A guard portal with a heavy folding gate stands in front of a machine. Near its top, each outer post is tied back to the machine's frame.

- The post's rear face is vertical and 60 mm wide, with corners of 8 mm radius, so its middle 44 mm are flat.
- Facing it, parallel and 330 mm away, is a 10 mm steel end plate that bolts to the frame. Its inboard edge lies 20 mm inboard of the post's centre. Its two M8 screws sit 60 mm outboard of that centre, one above the other, and a key must reach them from the post's side.
- Load: 1 kN in any direction, from people leaning on the gate or running it into its stop.
- The tie is permanent at both ends.
- Two per machine, 24 a year. Indoors, painted.

Push and pull along the brace are easy; the sideways load sets its size. If the post end were free, 1 kN over 330 mm would give 0.33 kN m. Square tube of 40 x 40 x 3 mm has a section modulus of about 4.7 cm³, so it sees roughly 70 MPa, and it is equally strong up, down and sideways. A flat bar would be weak in one of those directions.

It is S235, sawn square to 330 mm and welded to post and end plate, with no holes or mitres. It sits 5 mm outboard of the post's centre, for in the middle it would lie flush with the end plate's inboard edge. That leaves 5 mm for the weld at this edge, and on the post's 60 mm face 15 mm inboard and 5 mm outboard. Outboard it overlaps the post's rounded corner by 3 mm, where the weld must bridge a gap of up to 0.6 mm. It stays clear of the screws outboard of it.

The model, in CadQuery:

```python
"""Portal brace, drawn along Z about its middle. In place it lies level, with +Z toward the end plate."""

import cadquery as cq

FRAME_TUBE = (80, 80, 4, 8)
PORTAL_POST = (60, 80, 4, 8)
BRACE = (40, 40, 3, 6)
PLATE_T = 10
FRAME_END = 3710
PORTAL_Y = -4130

BRACE_L = -FRAME_END - FRAME_TUBE[0] / 2 - PLATE_T - PORTAL_Y - PORTAL_POST[1] / 2

width, height, wall, radius = BRACE
bore = (
    cq.Workplane("XY")
    .box(width - 2 * wall, height - 2 * wall, BRACE_L)
    .edges("|Z")
    .fillet(radius - wall)
)
result = (
    cq.Workplane("XY")
    .box(width, height, BRACE_L)
    .edges("|Z")
    .fillet(radius)
    .cut(bore)
)
```
